- Sets the belt speed of a mains sander. A thumb, often gloved, turns it from outside through a slot in the rear cover.
- Datum: the potentiometer's axis and the middle plane of the slot.
- Potentiometer shaft: 6 mm, with a flat 1.5 mm from its centre. The flat begins at a step 2.5 mm to one side of the middle plane, and the shaft ends 2.5 mm to the other side. It turns 280 degrees, clockwise as seen from its end. At the start of this travel the flat faces 90 degrees anticlockwise of the slot.
- Cover: its outer face passes 11.7 mm from the axis. The slot is 6.5 mm wide.
- A fixed wall lies 3 mm from the middle plane, on the side of the step.
- Six speed settings are to be marked, evenly over the travel.
- The tool has no earth. Steel dust settles on it.
- Yearly need: 4,000.

The thumb needs an edge to push, so the wheel is 28 mm across and stands 14 - 11.7 = 2.3 mm out of the cover. Thirty-six grooves, 0.5 mm deep, give a glove some hold. At 5 mm wide it clears the slot by about 0.7 mm on each side and the fixed wall by 0.5 mm.

It is moulded in PA6, which insulates. The D-shaped bore is 5.91 mm, so it grips the 6 mm shaft without a screw. That stretches the hub by 0.09/6 = 1.5 %, which unfilled nylon bears. The hub keeps the full 5 mm of width for this grip.

A solid disc 5 mm thick would sink as it cooled. A 2 mm web therefore joins the hub to a rim of similar thickness. The rim is largest at its middle, where the mould parts, so both halves release the grooves. Six ticks, 56 degrees apart, are cut into the rim's open side.

The part in FreeCAD (millimetres):

```python
"""Thumbwheel."""

import math
import FreeCAD as App
import Part
from FreeCAD import Vector

DIAL_D = 28
DIAL_W = 5
DIAL_TURN = 280
SPEEDS = 6
Z = Vector(0, 0, 1)


def double_cone(end_radius, mid_radius, half, x=0):
    """Two equal cones that meet at z = 0."""
    lower = Part.makeCone(end_radius, mid_radius, half, Vector(x, 0, -half))
    upper = Part.makeCone(mid_radius, end_radius, half, Vector(x, 0, 0))
    return lower.fuse(upper)


r, end = DIAL_D / 2, DIAL_W / 2

# The rim's seam is turned into the first notch, so that it splits no face
wheel = double_cone(r - 0.1, r, end).rotated(Vector(), Z, 5)
recess = Part.makeCone(r - 2.4, r - 2.2, end + 0.5, Vector(0, 0, -0.5))
hub = Part.makeCone(5.2, 5, end + 0.5, Vector(0, 0, -0.5))
wheel = wheel.cut(recess.cut(hub))

notch = double_cone(0.9, 0.8, end, r + 0.3)
wheel = wheel.cut([notch.rotated(Vector(), Z, 5 + 10 * i) for i in range(36)])

# a tick for each speed
tick = Part.makeBox(3, 0.7, 0.8, Vector(r - 1.2 - 1.5, -0.35, end - 0.4))
wheel = wheel.cut([tick.rotated(Vector(), Z, i * DIAL_TURN / (SPEEDS - 1)) for i in range(SPEEDS)])

# D-shaped bore
bore_r, flat = 2.955, 1.455
half_flat = math.sqrt(bore_r**2 - flat**2)
left, right = Vector(-half_flat, flat, -end), Vector(half_flat, flat, -end)
arc = Part.Arc(left, Vector(0, -bore_r, -end), right).toShape()
bore = Part.Face(Part.Wire([arc, Part.LineSegment(right, left).toShape()]))
wheel = wheel.cut(bore.extrude(Vector(0, 0, DIAL_W)))

result = wheel
Part.show(result)
```
